- Seals the cover of the dry motor box in a pool cleaner: 3 m of water outside, motors and electronics inside.
- Groove in the box's rim: its centreline is a rectangle 225 × 100.5 mm with 5.5 mm corner radii; 3.2 wide, 2.4 deep.
- The cover is a flat plastic plate that closes onto the rim.
- Sixteen 3.5 mm thread-forming screws clamp it, up to 67 mm apart, so closing force is limited.
- Chlorinated and salt water; years of compression. The box may be opened for repair.
- 20,000 a year.

EPDM stands chlorinated water and keeps its spring over years of compression. The gasket is moulded as a closed loop, because a cut cord would leave a joint to leak, and the 5.5 mm corners are formed to shape instead of being bent.

The section is 2.1 mm wide and 3 mm high. In a 2.4 mm groove it stands 0.6 mm proud, so the closed cover squeezes it by 0.6 / 3 = 20 %. That takes up some waviness of the plate between screws without asking much of plastic threads.

Rubber changes shape but not volume, so it needs somewhere to go. The section fills 2.1 × 3 / (3.2 × 2.4) = 82 % of the groove, with about 0.5 mm free on each side before it is squeezed. The cover can therefore close down onto the rim. Tightness at 0.3 bar is to be proved on closed boxes.

CAD program (build123d, mm):

```python
"""Box gasket."""

import math
from build123d import *

DRAFT = 1
BOX_X = 112.5
BOX_Y = (7, 107.5)
BOX_Z = (20.5, 90)


def shrunk(points, d):
    """A polygon of corners (x, y[, radius]) with every side moved in by d."""
    turn = math.copysign(1, sum(a[0] * b[1] - b[0] * a[1] for a, b in zip(points, [*points[1:], points[0]])))
    out = []
    for k, p in enumerate(points):
        here = Vector(*p[:2])
        u, v = (here - Vector(*points[k - 1][:2])).normalized(), (Vector(*points[(k + 1) % len(points)][:2]) - here).normalized()
        q = here + Vector(-u.Y - v.Y, u.X + v.X) * (turn * d / (1 + u.dot(v)))
        radius = max(p[2] - d * turn * math.copysign(1, u.cross(v).Z), 0.3) if len(p) > 2 else None
        out.append((q.X, q.Y, radius) if radius else (q.X, q.Y))
    return out


def contour(points, z=0):
    """The closed outline through corners (x, y[, radius])."""
    corners = []
    for k, p in enumerate(points):
        here = Vector(p[0], p[1], z)
        u, v = ((Vector(q[0], q[1], z) - here).normalized() for q in (points[k - 1], points[(k + 1) % len(points)]))
        half = math.acos(max(u.dot(v), -1)) / 2
        corners.append([here + u * (p[2] / math.tan(half)), here + (u + v).normalized() * (p[2] / math.sin(half) - p[2]), here + v * (p[2] / math.tan(half))] if len(p) > 2 else [here])
    edges = []
    for this, following in zip(corners, [*corners[1:], corners[0]]):
        edges += [Edge.make_three_point_arc(*this)] if len(this) > 1 else []
        edges += [Edge.make_line(this[-1], following[0])] if (this[-1] - following[0]).length > 1e-6 else []
    return Wire(edges)


def oblong(x0, x1, y0, y1, radius=None):
    return [(x, y, radius) if radius else (x, y) for x, y in ((x0, y0), (x1, y0), (x1, y1), (x0, y1))]


def lean(height, draft=DRAFT):
    return abs(height) * math.tan(math.radians(draft))


def drafted(points, z0, z1, draft=DRAFT, plane=Plane.XY):
    """The outline at z0, extruded to z1 and narrowing by the draft."""
    if not draft:
        return Solid.extrude(plane * Face(contour(points, z0)), plane.z_dir * (z1 - z0))
    return Solid.make_loft([plane * contour(points, z0), plane * contour(shrunk(points, lean(z1 - z0, draft)), z1)], ruled=True)


BOX_PLAN = oblong(-BOX_X, BOX_X, *BOX_Y, 5.5)
GROOVE = (1.6, -1.6, 2.4)  # the gasket's groove: its edges from the wall's outer face, its depth

z = BOX_Z[1] - GROOVE[2]
with BuildPart() as gasket:
    add(drafted(shrunk(BOX_PLAN, -1.05), z, z + 3, 0))
    add(drafted(shrunk(BOX_PLAN, 1.05), z - 1, z + 4, 0), mode=Mode.SUBTRACT)

result = gasket.part
```
